- Swinging arm and gear housing for a robot's left wheel.
- Datum: motor axis at its mounting face; X to the wheel axle, Y up, Z toward the gears.
- Motor: 24.4 mm can behind the face, 6.4 mm nose, M3 holes at Y ±8.5.
- Arm pivots round the motor in a 27.2 mm bore, Z −19 to −15.4; swing 25°.
- Axle at X 49, in a 16 x 5 mm bearing ending at Z 0.
- Gears on 2 mm pins at X 14 and 29; gear radii 11.3, 12.3 and, on the axle, 16.4. A cover closes them at Z 11, held by four 2.2 mm screws at X 17, Y ±15.3 and X 54.2, Y ±19.3.
- Spring eye: radius 23, 105° from X, Z 10; 15 N.
- Raised stop: a ledge above case and cover, 14 mm from pivot, 19.2 from axle.
- A switch lever, Z 6.5 to 10.5, is held at radius 68 from 0 to 20° above X.
- Tyre load 15 N at Z −9.5.
- Greased inside, hair outside; 100,000 yearly.

Wheel, motor and spring all load this one piece, and the gears need their centres held. Glass-filled nylon is stiff enough, and moulding forms everything in one shot.

The outline is a band round 14 mm at the pivot and 19.2 mm at the axle, as the ledge asks. It leaves about 1 mm round the axle gear inside a 1.6 mm wall. A sleeve round the motor, 27.0 to 27.1 mm across where it runs, is the pivot.

The bearing sits in a boss that stands 5 mm toward the wheel, which keeps the tyre's overhang short. Eight crush ribs take up the bore's scatter. Raised bosses give the knurled gear pins seats 2.7 and 4.45 mm deep.

The spring's horn is 3.2 mm wide and 2 mm thick, with a lip that keeps the eye on. At the foot of its straight part, 15 N × 4 mm / 3.4 mm³ gives 18 MPa. A thin fin at 68 mm radius works the switch.

CAD program (build123d, mm):

```python
"""Left arm case."""

from collections import namedtuple
from functools import cache
from math import acos, atan2, cos, degrees, hypot, radians, sin
from build123d import *

def polar(r, angle, about=(0, 0)):
    return about[0] + r * cos(radians(angle)), about[1] + r * sin(radians(angle))


WALL = 2
THIN = 1.6
DRAFT = 1
RIB_DRAFT = 0.6
THIN_ROOT_R = 0.8
PLAY = 0.3
KNURLED = 0.01
SMALL_BOSS_D = 4.6
SMALL_PILOT_D = 1.7
PIN_D = 2
FINE, COARSE = 0.5, 0.8
PINION_Z, FIRST_Z, SECOND_Z = 12, (44, 12), (48, 10)
AXLE_Z = 40
LAYERS = ((2, 4.5), (4.8, 7.8), (8.1, 12.5))  # from the motor's face
CASE_SEAM = 11
CASE_W = 14.5
FIRST_SPAN, SECOND_SPAN = FINE * (PINION_Z + FIRST_Z[0]) / 2, FINE * (FIRST_Z[1] + SECOND_Z[0]) / 2
PIN_Z = (0.6, 0.2)
LEAD_IN = 0.35
FIRST_BOSS_D, FIRST_BOSS_Z = 4.4, 3.3  # it reaches into the first gear
Can = namedtuple("Can", "d length nose shaft screw screw_r tag_angle")
WHEEL_MOTOR = Can(24.4, 30.8, 6.4, 2, 3, 8.5, 0)
ARM = FIRST_SPAN + SECOND_SPAN + COARSE * (SECOND_Z[1] + AXLE_Z) / 2
ARM_PINS = [(FIRST_SPAN, 0), (FIRST_SPAN + SECOND_SPAN, 0)]
ARM_NOSE_R, ARM_BOSS_R = 14, 19.2
CAM_R, CAM_ANGLE, CAM_Z = 68, 20, 8  # holds the drop switch down until the wheel is 3 mm from fully out
ARM_EARS = [polar(20, a, (ARM, 0)) for a in (75, -75)] + [(17, 15.3), (17, -15.3)]
HORN_ANGLE = 105
HORN_R = 23
HOUSING_Z = (-21, 17)
BEARING_Z = -5
SLEEVE_Z, HORN_Z = HOUSING_Z[0] + WALL + 0.3, CASE_SEAM - WALL


def outline(*corners):
    """A closed outline through (x, y) or (x, y, corner radius)."""
    with BuildSketch() as sketch:
        with BuildLine():
            Polyline(*[c[:2] for c in corners], close=True)
        make_face()
        for x, y, radius in (c for c in corners if len(c) > 2 and c[2]):
            fillet(sketch.vertices().sort_by_distance((x, y, 0))[0], radius)
    return sketch.sketch


def discs(d, *centres):
    with BuildSketch() as sketch:
        with Locations(*(centres or [(0, 0)])):
            Circle(d / 2)
    return sketch.sketch


def wrap(*circles):
    """The outline of a band stretched round circles (centre, radius), taken anticlockwise."""
    pairs = list(zip(circles, circles[1:] + circles[:1]))
    normals = [degrees(atan2(b[1] - a[1], b[0] - a[0]) - acos((ra - rb) / hypot(b[0] - a[0], b[1] - a[1]))) for (a, ra), (b, rb) in pairs]
    with BuildSketch() as sketch:
        with BuildLine():
            for ((a, ra), (b, rb)), before, normal in zip(pairs, normals[-1:] + normals, normals):
                ThreePointArc(polar(ra, before, a), polar(ra, before + (normal - before) % 360 / 2, a), polar(ra, normal, a))
                Line(polar(ra, normal, a), polar(rb, normal, b))
        make_face()
    return sketch.sketch


def sector(r0, r1, a0, a1):
    with BuildSketch() as sketch:
        with BuildLine():
            for r in (r0, r1):
                ThreePointArc(polar(r, a0), polar(r, (a0 + a1) / 2), polar(r, a1))
            for a in (a0, a1):
                Line(polar(r0, a), polar(r1, a))
        make_face()
    return sketch.sketch


def prism(sketch, z0, z1, lean=RIB_DRAFT):
    """The sketch, true at z0, extruded to z1; its sides lean in by the draft, or out if that is negative."""
    solids = []
    for face in sketch.faces():
        with BuildPart() as feature:
            extrude(Pos(0, 0, z0) * face, amount=abs(z1 - z0), dir=(0, 0, z1 - z0))
            if lean:
                sides = [f for f in feature.faces() if abs(f.normal_at().Z) < 0.5]
                draft(sides, Plane((0, 0, z0), z_dir=(0, 0, z1 - z0)), lean)
        solids += feature.solids()
    return Part(solids)


def turned(*profile, at=(0, 0)):
    """A profile in (r, z), revolved about an upright axis."""
    with BuildPart() as feature:
        revolve(Plane.XZ * outline(*profile), Axis.Z)
    return Pos(*at) * feature.part


def pins(d, z0, z1, *centres, lean=0):
    return prism(discs(d, *centres), z0, z1, lean)


def posts(d, top, foot, *centres):
    """Bosses of diameter d at their free end, drafted toward the foot."""
    return pins(d, top, foot, *centres, lean=-RIB_DRAFT)


def pilots(d, mouth, floor, *centres):
    """Cored holes for thread-forming screws, 0.1 wider than d at the mouth and narrowing with depth."""
    return pins(d + 0.1, mouth, floor, *centres, lean=0.55)


def led_in(d, mouth, floor, at=(0, 0)):
    """A hole with a chamfer at its mouth."""
    neck = mouth + (LEAD_IN if floor > mouth else -LEAD_IN)
    return turned((0, mouth), (d / 2 + LEAD_IN, mouth), (d / 2, neck), (d / 2, floor), (0, floor), at=at)


def rounded(feature, z, radius):
    """The feature with a radius round its face at height z."""
    with BuildPart() as body:
        add(feature)
        fillet(body.edges().filter_by(Plane.XY).filter_by_position(Axis.Z, z - 0.01, z + 0.01), radius)
    return body.part


def join(*features):
    add([solid for feature in features for solid in feature.solids()])


def blend(radius, *features):
    """Joins the features with a fillet at their roots."""
    join(*features)
    fillet(edges(Select.NEW), radius)


def cut(*features):
    add([solid for feature in features for solid in feature.solids()], mode=Mode.SUBTRACT)


def gear_case(plan, seam, ears, motor, motor_turn, can):
    """The tub of a gear box, with the motor's holes and a rebate for the cover's lip."""
    screws = [polar(can.screw_r, motor_turn + a, motor) for a in (90, -90)]
    with BuildPart() as case:
        add(prism(plan(0) + ears, seam, 0, DRAFT))
        cut(rounded(prism(plan(-THIN), seam, THIN, DRAFT), THIN, THIN_ROOT_R), prism(plan(-THIN / 2 + 0.05), seam - 1, seam, 0))
        cut(pins(can.nose + 0.1, -1, THIN + 1, motor), pins(can.screw + PLAY, -1, THIN + 1, *screws))
    return case.part


def bearing_seat(d, mouth, floor):
    """A bore with a lead-in and eight crush ribs, which take up the moulding's scatter."""
    ribs = [turned((0, mouth + 0.3), (0.45, mouth + 0.3), (0.75, mouth + 1.2), (0.75, floor + 1), (0, floor + 1), at=polar(d / 2 + 0.7, a))
            for a in range(0, 360, 45)]
    return turned((0, mouth), (d / 2 + 0.4, mouth), (d / 2 + 0.15, mouth + 0.3), (d / 2 + 0.1, floor), (0, floor)) - ribs


def pin_seats(first, second, floors=PIN_Z):
    """In a case: a boss under each of the two gears, with the seat of its knurled pin."""
    tops = FIRST_BOSS_Z, LAYERS[1][0] - 0.15
    join(posts(FIRST_BOSS_D, tops[0], THIN - 0.1, first), posts(4.8, tops[1], THIN - 0.1, second), pins(4.8, 0.1, floors[1] - 1, second))
    cut(*[led_in(PIN_D - KNURLED, top, floor, at) for top, floor, at in zip(tops, floors, (first, second))])


def arm_plan(grow):
    return wrap(((0, 0), ARM_NOSE_R + grow), ((ARM, 0), ARM_BOSS_R + grow))


@cache
def make_left_arm_case():
    neck = HORN_R
    horn = outline((12.8, -4.5), (neck - 4, -1.6, 2), (neck + 5.6, -1.6, 1.2), (neck + 5.6, 3.4, 0.6), (neck + 4, 3.4, 0.6), (neck + 4, 1.6), (neck - 4, 1.6),
                   (12.8, 3.5))
    horn = Rot(0, 0, HORN_ANGLE) * horn
    with BuildSketch() as cam:
        add(sector(ARM, CAM_R, 0, CAM_ANGLE))
        fillet(cam.vertices().sort_by(Axis.Y)[-1], 1)
    with BuildPart() as case:
        add(gear_case(arm_plan, CASE_SEAM, discs(SMALL_BOSS_D + 0.4, *ARM_EARS), (0, 0), 0, WHEEL_MOTOR))
        join(posts(SMALL_BOSS_D, CASE_SEAM, 1, *ARM_EARS) & prism(arm_plan(-0.3), -1, CASE_W, 0))
        join(prism(horn - arm_plan(-0.6), HORN_Z, CASE_SEAM, 0), prism(cam.sketch - arm_plan(-0.6), CAM_Z, CASE_SEAM, 0))
        # The pivot: a sleeve round the motor
        join(turned((11.3, 0.5), (11.3, 0), (12.3, 0, THIN_ROOT_R), (12.55, SLEEVE_Z), (13.35, SLEEVE_Z), (13.5, SLEEVE_Z + 0.3), (13.75, 0.5)))
        blend(THIN_ROOT_R, pins(19.6, 0.5, BEARING_Z, (ARM, 0), lean=DRAFT))
        pin_seats(*ARM_PINS)
        cut(Pos(ARM, 0) * bearing_seat(16, BEARING_Z, 0), pins(13.6, 0, THIN, (ARM, 0), lean=2))  # for a 688 bearing
        cut(pilots(SMALL_PILOT_D, CASE_SEAM, 1.6, *ARM_EARS))
    return case.part


result = make_left_arm_case()
```
